A rubber extruder's barrel runs at up to 120 °C, and the housing behind it should stay near 60 °C. We need the heat break between their faces, which are 14 mm apart; 1,200 a year.

Measure from the housing's face, with angles from the left over the top, seen from behind. The housing's bore is 50 mm. The barrel's liner, 20.06 mm across, reaches back to 9 mm and must be centred in it. Three M5 screws pass at radius 18.75 mm, at 10, 130 and 250°.

Heater (8 mm), thermostat bulb and fuse (6 mm each) end at the barrel's face at radius 17.5 mm, at 219, 187 and 158°. Keep them in, but let their leads out sideways.

Rubber creeping out of the liner must reach an 8 mm drain at 4.5 mm, 280°. The screw's 24 mm collar turns 0.3 mm behind this piece and may touch it.

GPO-3, a glass-reinforced polyester laminate, conducts heat poorly and stays firm under the screws at 120 °C. It is pressed as sheet, so the ring is milled from 15 mm sheet, faced to 14 mm, with bore, rim, holes, notches and drain cut in the same clamping. About 1,400 mm² of it remains, so it passes 0.3 W/mK × 0.0014 m² ÷ 0.014 m = 0.03 W/K, or some 2 W across 60 K.

It is 49.9 mm outside and 20.16 mm inside. With 0.1 mm of play at each fit, the liner lies at most 0.1 mm off the housing's axis.

Three notches 6.35 mm wide are open at the rim, so leads can be laid in from the side. They begin 15.6 mm from the axis, and the edge left below still covers 2.1 mm of the heater and 1.1 mm of bulb and fuse.

The drain is a channel of the same width from bore to rim, cut 7 mm into the rear face. It stops 2 mm short of the liner's tail, which therefore keeps a full ring around it. The screws get 5.5 mm holes.

The part in build123d (millimetres):

```python
"""Insulating ring. It centres the liner's tail in the housing, and stops the screw's collar."""

from math import cos, radians, sin
from build123d import *

CAP_X = 375
RING_X = 235
BARREL_X = 249
PILOT_D = 50
SCREW_R = 18.75
BARREL_SCREW_ANGLES = (10, 130, 250)
DRAIN_ANGLE = 280
RING_L, RING_PLAY, RING_DRAIN_L = BARREL_X - RING_X, 0.1, 7
NOTCH_W, NOTCH_R = 6.35, 18.75  # lets the leads out and keeps heater, bulb and fuse in
BARREL_L = CAP_X - BARREL_X
HEATER_D = 8
HEATER_ANGLE = 219
BULB_D, BULB_L, BULB_ANGLE = 6, 90, 187
FUSE_D, FUSE_L, FUSE_ANGLE = 6, 22, 158
WELL_SPARE = 1
WELLS = [(HEATER_D, BARREL_L, HEATER_ANGLE), (BULB_D + 0.1, BULB_L + WELL_SPARE, BULB_ANGLE), (FUSE_D + 0.1, FUSE_L + WELL_SPARE, FUSE_ANGLE)]
LINER_D = 20
LINER_FIT = 0.06


def polar(radius, angle):
    return radius * cos(radians(angle)), radius * sin(radians(angle))


def notch(radius, angle, width):
    """A slot from this radius out through a rim, to be added to a sketch."""
    return Location(polar(radius + 10, angle), angle) * SlotCenterToCenter(20, width, mode=Mode.PRIVATE)


with BuildPart() as ring:
    with BuildSketch(Plane.YZ):
        Circle((PILOT_D - RING_PLAY) / 2)
        Circle((LINER_D + LINER_FIT + RING_PLAY) / 2, mode=Mode.SUBTRACT)
        with Locations(*[polar(SCREW_R, a) for a in BARREL_SCREW_ANGLES]):
            Circle(5.5 / 2, mode=Mode.SUBTRACT)
        add([notch(NOTCH_R, a, NOTCH_W) for _, _, a in WELLS], mode=Mode.SUBTRACT)
    extrude(amount=RING_L)
    with BuildSketch(Plane.YZ):
        add(notch(LINER_D / 4, DRAIN_ANGLE, NOTCH_W))
    extrude(amount=RING_DRAIN_L, mode=Mode.SUBTRACT)

result = ring.part
```
